- Guides the water round the propeller of a pool robot's pump and holds the outlet grille.
- Datum: pump axis, at the top of two posts; mm, up is positive.
- Posts at x ±44, for 3.5 mm screws from above. The tunnel's roof lies 0.3 below, with a hole of 65 round the axis.
- Propeller: 55.5 across, blades from +3 to +20, 2,800 rpm; water comes from below.
- Grille: a skirt 59.4 across that stands at +27. Two barbs, at ±y, are 8 wide and 0.7 proud, with their top edge 3 above its foot. Its moulding mark may stand 0.5 proud at +x or −x. It must snap in from above and come out with a thin blade.
- The top cover's underside is at about +43.
- A foam block round it leaves a hole of 74, with bays 17 wide out to x ±52.
- 0.05 bar; pool water, out of the sun. 30,000 a year.

The propeller's gap decides how much water leaks back, so the bore is 57 mm: 0.8 to 1 mm round most of the blade tips, enough for mould tolerance and a little shaft play. From the blades' lower edge down it flares into a bell mouth, because the water turns in from the side and would break away from a sharp edge.

Above them, at +27, the bore steps out to a 59.6 mm socket. The grille stands on that step. Two windows just above it catch the barbs, and they go right through the wall, so side cores can form them. A shallow groove on each side clears the grille's moulding mark, so it fits either way round.

Two flat ears, 2.5 mm thick and 14 mm wide, carry the screws and fit the bays in the foam. The foot covers the 65 mm hole in the roof. The part stays out of the sun, so plain ABS does.

The part in build123d (millimetres):

```python
"""Duct. The impeller's shroud, with a bell mouth, and a socket for the grille, with two windows for its barbs and a groove either way for its gate mark; z = 0 is the top of the two posts that carry it."""

import math
from build123d import *

WALL = 2.5
LEAST_DRAFT = 0.55
GRILLE_R, GRILLE_Z, GRILLE_BARB, DUCT_TOP = 29.7, 203, (8, 0.7, 3), 214  # the grille snaps into the duct: its barbs' width, reach and height
GATE_GROOVE = (4, 0.6)  # in the duct's socket, for the grille's gate mark: width and depth
DUCT_Z, DUCT_D, DUCT_SCREW_X = 176, 57, 44
CLEAR = {2.2: 2.5, 2.9: 3.3, 3: 3.3, 3.5: 3.9, 4.2: 4.6}
CUT = Mode.SUBTRACT


def lean(height, draft=1.0):
    return abs(height) * math.tan(math.radians(draft))


def both(x, y):
    return [(x, y), (-x, y)]


def block(x0, x1, y0, y1, z0, z1):
    return Solid.make_box(x1 - x0, y1 - y0, z1 - z0, Plane((x0, y0, z0)))


def oblong(length, width, r, z, at=(0, 0)):
    wire = Wire.make_rect(length, width)
    return Pos(*at, z) * (wire.fillet_2d(r, wire.vertices()) if r else wire)


def slab(at, length, width, r, z0, z1, draft=1.0):
    """A rib, wall or pocket with round corners: full size at z0, narrowing toward z1 by its draft, or by one draft in length and another in width."""
    shorter, less = (math.copysign(lean(z1 - z0, angle), angle) for angle in (draft if isinstance(draft, tuple) else (draft, draft)))
    return Solid.make_loft([oblong(length, width, r, z0, at), oblong(length - 2 * shorter, width - 2 * less, r and max(r - less, 0.3), z1, at)], True)


def turned(profile):
    """A body of revolution about z from its corners: (r, z), or (r, z, radius) where one is rounded."""
    face = Face(Wire.make_polygon([(r, 0, z) for r, z, *_ in profile]))
    for r, z, radius in (corner for corner in profile if len(corner) > 2):
        face = face.fillet_2d(radius, face.vertices().sort_by_distance((r, 0, z))[:1])
    return Solid.revolve(face, 360, Axis.Z)


def around(shape, count, start=0.0):
    return [Rot(0, 0, start + 360 * k / count) * shape for k in range(count)]


def duct_windows(reach):
    wide, _, crest = GRILLE_BARB
    return around(block(-wide / 2 - 0.3, wide / 2 + 0.3, GRILLE_R - 1, reach, GRILLE_Z - DUCT_Z + 0.3, GRILLE_Z - DUCT_Z + crest + 0.1), 2)


r, socket, step, top = DUCT_D / 2, GRILLE_R + 0.1, GRILLE_Z - DUCT_Z, DUCT_TOP - DUCT_Z
with BuildPart() as p:
    add(turned([(r + 4, 0), (r + 6.5, 0), (r + 6.5, WALL), (r + 4.8, WALL), (r + 3.5, 5), (r + 3.15, top), (socket + 0.8, top), (socket + 0.1, top - 1.5), (socket, step), (r, step), (r + 0.25, 4.5), (r + 1.5, 1.6)]))
    with BuildSketch():
        SlotCenterToCenter(2 * DUCT_SCREW_X, 14)
        Circle(r + 5, mode=CUT)
        with Locations(*both(DUCT_SCREW_X, 0)):
            Circle(CLEAR[3.5] / 2, mode=CUT)
    extrude(amount=WALL)
    add(duct_windows(r + 5), mode=CUT)
    add(around(slab((socket - 0.4, 0), 2 * GATE_GROOVE[1] + 0.8, GATE_GROOVE[0], 0.5, step, top, -LEAST_DRAFT), 2), mode=CUT)

result = p.part
```
